Air at up to 1.0 bar must not escape where a silicone finger's neck, 16.3 mm outside and 13.3 mm inside, sits on a metal stem with a 13.6 mm barb, and this part holds the neck there for good against a pull of 30 N. Measured from the rim of the hub's socket, against which the finger's collar ends up pressed, the barb is at 4 mm, a metal land of 15.8 mm runs from 6.5 to 7.5 mm, and a 17 mm shoulder follows; all of it later slides into an 18.2 mm pocket. The joint is rinsed daily, and 1,200 are made a year.

The joint is never reopened, so a plain crimped ring does the work of a screw clamp in far less room. I cut it from stainless 304 tube of 17.46 mm with a 0.5 mm wall, a stock 11/16 inch size. Its 16.46 mm bore slips over the neck, and it clears the pocket by about 0.4 mm all round.

Crimping closes the bore to 15.8 mm, where the metal land stops it, so the squeeze does not depend on the operator's feel. Over the barb the silicone goes from 1.5 to 1.1 mm, or 27%.

The ring is 5 mm long and sits against the shoulder, so it covers both barb and land. The first 0.7 mm at the finger's end keeps the tube's full width, followed by a 0.7 mm taper. A straight edge there would bite into silicone that moves with every grip.

The part in CadQuery (millimetres):

```python
"""Clamp ring. Crimped round the finger's neck and the insert's land; its mouth stays wide and spares the silicone.
Z starts at the mouth, 2.5 mm from the socket's rim, and runs toward the insert's shoulder."""

from math import sqrt
import cadquery as cq

RING_D, RING_WALL, RING_L = 17.462, 0.5, 5  # 11/16 inch tube
CRIMP_BORE, RING_MOUTH, RING_TAPER = 15.8, 0.7, 0.7
bore = CRIMP_BORE

mouth = RING_D / 2 - RING_WALL
outside = sqrt(bore ** 2 / 4 + RING_D ** 2 / 4 - mouth ** 2)
ring = (
    cq.Workplane("XZ")
    .polyline([(mouth, 0), (RING_D / 2, 0), (RING_D / 2, RING_MOUTH), (outside, RING_MOUTH + RING_TAPER), (outside, RING_L),
               (bore / 2, RING_L), (bore / 2, RING_MOUTH + RING_TAPER), (mouth, RING_MOUTH)])
    .close()
    .revolve(360, (0, 0, 0), (0, 1, 0))
)

result = ring
```
